Two battery packs lie side by side in a drone's cage, between a shelf and a roof. A guard is needed along each outer side to keep a pack from sliding out.

Datum: middle of the guard's length, on the shelf's top face.
- The roof's underside is 35 mm up. Shelf and roof are both 2 mm thick, and screwed posts hold them together.
- Slots 6.4 x 2.2 mm wait in the shelf at ±54 mm and in the roof at ±50 mm.
- The pack's strap lies 1.5 mm inside the slots' centre line. Its own slot in the shelf reaches to 0.5 mm inside that line, and must stay open.
- A 12 g radio receiver is taped to one guard's outer face.
- Load: a 440 g pack at 3 g, 13 N sideways.
- No exposed metal near the packs. 240 a year.

Shelf and roof are already pulled together by posts, so the guard can be a flat plate trapped between them by tabs, with no screws of its own.

I rout it from 2 mm phenolic laminate, which insulates and needs no tooling. A 2 mm plate fits the 2.2 mm slots and leaves 0.5 mm to the strap. Four tabs 5 mm wide pass through the sheets, and shoulders beside them set the height at 35 mm.

Between the feet the lower edge is raised 5 mm, which keeps the strap's slot open. The remaining band is 30 mm deep. With 13 N at the middle of a 108 mm span, the bending stress is about 18 MPa, far below what the laminate bears. The band also gives the receiver a flat face for its tape.

A router leaves round inner corners, which would hold the shoulders off the sheets. Small round reliefs beside the tabs remove them.

The part in OpenSCAD (millimetres):

```openscad
// Pack guard. Stands on two feet between shelf and roof, with a tab in each at both ends.
// Drawn lying flat: x runs along the guard, y up from the shelf's top face, and z through the plate from its middle.

$fn = 96;

SHEET = 2;
POST_H = 35;
GUARD_L = 120;
GUARD_GAP = 5;
GUARD_TAB = 5;
GUARD_TAB_X = [54, 50];
CORNER_R = 1.2;

half = GUARD_L / 2;
foot = GUARD_TAB_X[0];
head = GUARD_TAB_X[1];
tab = GUARD_TAB / 2;

right = [
    // rounded corner between gap and foot
    for (i = [0 : $fn / 4])
        let (a = 90 - i * 360 / $fn)
        [foot - tab - CORNER_R + CORNER_R * cos(a), GUARD_GAP - CORNER_R + CORNER_R * sin(a)],
    [foot - tab, -SHEET],
    [foot + tab, -SHEET],
    [foot + tab, 0],
    [half + 1.5, 0],
    [half + 1.5, POST_H],
    [head + tab, POST_H],
    [head + tab, POST_H + SHEET],
    [head - tab, POST_H + SHEET],
    [head - tab, POST_H]
];
left = [for (i = [len(right) - 1 : -1 : 0]) [-right[i][0], right[i][1]]];

module outline() {
    difference() {
        polygon(concat(right, left));

        // reliefs for the cutter
        for (s = [-1, 1], p = [[foot + tab + CORNER_R, 0],
                               [head + tab + CORNER_R, POST_H],
                               [head - tab - CORNER_R, POST_H]])
            translate([s * p[0], p[1]])
                circle(r = CORNER_R);
    }
}

module guard() {
    linear_extrude(height = SHEET, center = true)
        outline();
}

guard();
```
